- Safety catch in the lid of a thermal cycler. With the lid open it holds the raised handle up; shutting the lid must free it. 2,000 a year.
- It turns on a fixed sleeve, 5.9 mm in diameter and 12 mm long, standing out from the lid frame's side. Positions are from the sleeve's axis and from that side.
- A hook turns with the handle about a point 45 mm to the rear and 19 mm up. It lies 8 to 11 mm out. Its rim has 40.5 mm radius, with teeth to 43 mm that move downward in front as the handle is lowered.
- When the lid shuts, a post arrives 45 mm to the rear. Its top ends 6.5 mm below the axis; its inner cheek lies 4.5 to 7 mm out.
- A spring, 5.5 mm across, pushes up 12 mm ahead of the axis and 6 mm out, with about 5.8 N.
- The user may pull the open lid down by the handle: 50 N, 133 mm from the hook's centre.

The catch is a rocker: a spring under its toe, a nose that blocks the hook's tooth, and a tail for the post to lift.

At the tooth, the hand's pull becomes 50 N x 133 / 42 mm = 158 N on a narrow edge, again and again. The material is therefore 420 stainless, milled and then hardened.

- **Nose:** 15.8 mm high and 5 mm thick at the top. With the lid open, the spring tips it back by 12.5 degrees until it rests on the hook's rim, under the full 2.5 mm of the tooth. The load passes within 1.5 mm of the pivot's axis, so it hardly tries to turn the catch.
- **Release:** the post levels the tail, and the nose then clears the teeth by about 0.9 mm.
- **Width:** 11.5 mm at the nose, to reach across the hook. The tail is only 6.7 mm wide, so it passes beside the hook and still lands on the post's inner cheek. This step is why the part is milled and not cut from sheet.
- **Spring seat:** a pocket 6 mm across and 2 mm deep keeps the spring in place.

The model, in CadQuery:

```python
"""Catch. Holds the handle up until the lid is shut and the latch post lifts its tail: a lowered handle, which the switch reports, is a latched lid.

The origin is on the sleeve's axis, 0.25 mm out from the lid frame's side; x points to the rear, y up and z outward.
"""

import cadquery as cq

POST = 10
LATCH_Z = 193.5
FRAME_HALF = 83
CATCH_AT = (25, 205)
CATCH_X = FRAME_HALF + 0.25
CATCH_SEAT = (89, 13, 200.5)


def outline(width, *corners):
    """A polygon, extruded to width; a third number rounds that corner."""
    body = cq.Workplane("XY").polyline([c[:2] for c in corners]).close().extrude(width)
    for x, y, radius in (c for c in corners if len(c) > 2):
        body = body.edges("|Z").edges(cq.selectors.NearestToPointSelector((x, y, width / 2))).fillet(radius)
    return body


CATCH = dict(width=11.5, tail_width=6.7, step=5, bore=6, nose=15.8, toe=17, tail=51, sole=CATCH_AT[1] - LATCH_Z - POST / 2, pocket=6)


def catch_side():
    c = CATCH
    foot = -c["sole"]
    return outline(c["width"], (-c["toe"], foot, 1), (c["tail"], foot, 1), (c["tail"], foot + 4, 1), (6.5, -1, 3.5), (1.25, 7, 3.5), (1.25, c["nose"]), (-3.75, c["nose"], 1), (-6, -1, 3.5), (-c["toe"], -1, 1))


c = CATCH
beside_hook = (
    cq.Workplane("XY")
    .box(c["tail"], 20, c["width"], centered=(False, True, False))
    .translate((c["step"], 0, c["tail_width"]))
)
bore = cq.Workplane("XY").circle(c["bore"] / 2).extrude(c["width"])
pocket = (
    cq.Workplane("XZ", origin=(CATCH_SEAT[1] - CATCH_AT[0], CATCH_SEAT[2] - CATCH_AT[1], CATCH_SEAT[0] - CATCH_X))
    .circle(c["pocket"] / 2)
    .extrude(c["sole"])
)

catch = (
    catch_side()
    .cut(beside_hook)  # the tail passes beside the hook
    .cut(bore)
    .cut(pocket)
)

result = catch
```
